Sixty robot tracks a year each need a trough for the lower run of an energy chain, beside the bed. Lengths are from the bed's near end. The chain is 222 mm wide over its pivot caps and 86 mm high. Its fixed end fitting occupies 2,097 to 2,264 mm, with its pivot at 2,140 mm, and is held by four M8 screws, 140 mm apart across and at 2,201 and 2,241 mm along. From there the chain lies down toward the near end; at the end of travel it rests almost as far as zero, and it lifts off and lands again with every move. With cables it weighs about 10 kg a metre. Three arms, welded to your part and screwed to the bed, carry it from below at 300, 1,250 and 2,000 mm. A connector panel stands at 2,400 mm. On the bed side, switch brackets come to 146 mm from the chain's middle. Dry hall.

The chain needs a smooth floor and two low walls that guide it as it lands. Both come from one S235 sheet, 3.04 mm thick, laser-cut and folded to a channel.

The walls also make it stiff. Over the 950 mm between arms a flat sheet of this thickness would sag about 9 mm under the chain. With walls 38 mm high the sag is 0.06 mm, so thin sheet and three arms are enough.

The channel is 244 mm wide outside and 238 mm inside, which leaves 8 mm beside the pivot caps. Its edge stays 24 mm from the switch brackets. The walls reach less than half the chain's height, so links lift out and drop in easily.

It runs from zero to 2,280 mm: under the whole resting length, past the end fitting, and 120 mm short of the panel. Four 9 mm holes take the fitting's screws. The rest of the floor has no holes that a link could catch on.

The part in CadQuery (millimetres):

```python
"""Chain tray."""

import cadquery as cq

THIN, MEDIUM, THICK = 3.04, 4.76, 6.35
BEND = {THIN: 4, MEDIUM: 6, THICK: 8}
CLEAR = {5: 5.5, 6: 6.6, 8: 9, 10: 11, 12: 13.5, 16: 17.5}
BEAM, BEAM_Z = 152.4, 100
BEAM_TOP = BEAM_Z + BEAM
CHAIN_H = 86
CHAIN_SCREWS = [(x, y) for x in (-70, 70) for y in (61, 101)]
FIXED_END = (2140, BEAM_TOP + THIN + CHAIN_H / 2)
TRAY_W, TRAY_H, TRAY_START, TRAY_END = 244, 38, 0, 2280

FIXED_END_HOLES = [(x, FIXED_END[0] + y) for x, y in CHAIN_SCREWS]

channel = (
    cq.Workplane("XY", origin=(0, TRAY_START, THIN))
    .box(TRAY_W - 2 * THIN, TRAY_END - TRAY_START, TRAY_H - THIN, centered=(True, False, False))
    .edges("|Y and <Z")
    .fillet(BEND[THIN])
)

tray = (
    cq.Workplane("XY", origin=(0, TRAY_START, 0))
    .box(TRAY_W, TRAY_END - TRAY_START, TRAY_H, centered=(True, False, False))
    .edges("|Y and <Z")
    .fillet(BEND[THIN] + THIN)
    .cut(channel)
)

holes = cq.Workplane("XY").pushPoints(FIXED_END_HOLES).circle(CLEAR[8] / 2).extrude(TRAY_H)

result = tray.cut(holes)
```
